A preloaded bearing pair in a robot reducer needs one piece that sets its preload. You are designing that piece, for 3,000 units a year.

It lies on the flat shoulder of a steel hub, which is the datum. A 142.05 mm seat rises from the shoulder, and the shoulder itself reaches out to 160 mm, where a seal's lip runs. The grinding wheel leaves a small corner, under 0.5 mm, where seat and shoulder meet. On top stands a hardened bearing ring, with a back face from 143 to 171 mm diameter.

The gap between shoulder and ring is nominally 2 mm. It is gauged on each unit, and the piece must fill it with 0.05 mm over, which gives about 11 kN of clamping. In service, 7,840 N of thrust and up to 2,156 Nm of tilting moment can pass through it too. Nothing turns against it.

The load is gentle: clamping and thrust, 18.8 kN over about 3,750 mm² of face, give 5 MPa, and tilting adds at most 2,156 Nm / 135,000 mm³ = 16 MPa. Plain C45 will do, without hardening. What matters is thickness and parallel faces, so the ring is parted from tube and ground on both sides to the gauged gap plus 0.05 mm, nominally 2 mm.

The bore is 142.2 mm. That slides over the 142.05 mm seat with 0.075 mm all round, which centres the ring well enough for a flat spacer. The outside is 159 mm, so it stays 0.5 mm inside the shoulder's edge and away from the seal's lip.

The bore has a 0.5 mm chamfer, to clear the corner left by the grinding wheel. Without it the spacer could ride on that corner and falsify the preload. Both sides are chamfered, so it fits either way up.

The part in CadQuery (millimetres):

```python
"""Main spacer."""

import cadquery as cq

MAIN_SPACER_D = (142.2, 159)  # bore and outside
MAIN_SPACER_T = 2  # nominal; ground 0.05 over the gap that is gauged before assembly, for a preload of 11 kN
MAIN_SPACER_EDGE = 0.5  # clears the corner that the grinding wheel leaves at the hub's shoulder


def flat_ring(diameters, thickness):
    return (
        cq.Workplane("XY")
        .circle(diameters[1] / 2)
        .circle(diameters[0] / 2)
        .extrude(thickness)
    )


spacer = (
    flat_ring(MAIN_SPACER_D, MAIN_SPACER_T)
    .edges(cq.selectors.RadiusNthSelector(0))
    .chamfer(MAIN_SPACER_EDGE)
)

result = spacer
```
